A hydraulic wheel motor needs a front closure that clamps its bearings, carries its seals and centres it in the frame. Counting outward from the floor of the housing's recess, 132 mm wide and 10 mm deep, the outer bearing's 90 mm cup ends 6 mm inboard with a picked shim of about 1 mm on it; six M6 screws stand on a 118 mm circle, an O-ring 100 x 2 lies in the housing beneath, the frame's 82.65 mm seat runs from 10 to 30 mm, and the turning hub begins at 27 mm. The 45 mm shaft needs a pressure seal 45 x 55 x 7 and a dust seal 45 x 55 x 4, mud and wash water stand outside, the worst skid thrusts about 20 kN outward, and 1,200 are made a year.

Clamping, sealing and centring all lie on one axis, so this is a turned part, in C45, zinc plated against wash water.

A 5 mm tube, 0.03 mm under the 90 mm bore, presses on the shim and cup while the flange seats on the recess floor; the shim alone sets the preload. The flange is 131 mm across and 9.8 mm thick, 0.2 mm below the housing's face, so it can't hold the motor off the frame. The screw heads are sunk 6.3 mm for the same reason.

Six M6 screws share 20 kN over 6 x 20.1 mm²: 166 MPa.

Outside, an 82.5 mm pilot enters the frame's seat by 12 mm and stops 5 mm short of the hub. The pressure seal goes in from the bearing side against a 4 mm wall, so case pressure pushes it home. The dust seal goes in from outside.

CAD program (build123d, mm):

```python
"""Spigot flange. Clamps the bearings, carries both seals, and centres the motor in the frame.

z runs outward from the tube's end on the shim, 5 mm inboard of the recess floor.
Names that end in _Z count from a plane in the housing, 169 mm inboard of that floor.
"""

import math
from build123d import *

EDGE = 0.5  # broken edges and lead-ins
RUNNING = 0.03
BEARING_OD = 90
SHIM_T = 1
OUTER_CUP_Z = 163
SHOULDER_BORE = 78
RECESS_Z = 169
SPIGOT_Z = OUTER_CUP_Z + SHIM_T
SPIGOT_D, SPIGOT_TUBE, SPIGOT_T, SPIGOT_L = 131, RECESS_Z - SPIGOT_Z, 9.8, 27
PILOT_D = 82.55
PILOT_PLAY = 0.05
SPIGOT_SCREW_R, SPIGOT_SCREWS = 59, [30 + 60 * k for k in range(6)]
SPIGOT_HOLE = 6.6
SPIGOT_SINK_D = 11
SPIGOT_SINK = 6.3
SEAL_OD = 55
SEAL_SEAT = 19
LIP_BORE = 46
DUST_L = 4
ON_BASE = (Align.CENTER, Align.CENTER, Align.MIN)


def polar(r, angle):
    return r * math.cos(math.radians(angle)), r * math.sin(math.radians(angle))


def round_bar(d, start, end, mode=Mode.ADD):
    with Locations((0, 0, start)):
        Cylinder(d / 2, end - start, align=ON_BASE, mode=mode)


def bore(d, start, end):
    round_bar(d, start, end, Mode.SUBTRACT)


def rims(part, d, *levels):
    """The circular edges of diameter d about the z axis, at those levels."""
    return [e for e in part.edges().filter_by(GeomType.CIRCLE) if abs(e.radius - d / 2) < 1e-3
            and any((e.arc_center - Vector(0, 0, z)).length < 1e-3 for z in levels)]


face, tube = SPIGOT_TUBE + SPIGOT_T, BEARING_OD - RUNNING
with BuildPart() as spigot:
    round_bar(tube, 0, SPIGOT_TUBE)
    round_bar(SPIGOT_D, SPIGOT_TUBE, face)
    round_bar(PILOT_D - PILOT_PLAY, face, SPIGOT_L)
    bore(SHOULDER_BORE, 0, SPIGOT_TUBE)
    bore(SEAL_OD, SPIGOT_TUBE, SEAL_SEAT)
    bore(LIP_BORE, SEAL_SEAT, SPIGOT_L)
    bore(SEAL_OD, SPIGOT_L - DUST_L, SPIGOT_L)
    chamfer(rims(spigot, tube, 0) + rims(spigot, PILOT_D - PILOT_PLAY, SPIGOT_L) + rims(spigot, SEAL_OD, SPIGOT_TUBE, SPIGOT_L), EDGE)
    with Locations(*[(*polar(SPIGOT_SCREW_R, a), face) for a in SPIGOT_SCREWS]):
        CounterBoreHole(SPIGOT_HOLE / 2, SPIGOT_SINK_D / 2, SPIGOT_SINK, SPIGOT_T)

result = spigot.part
```
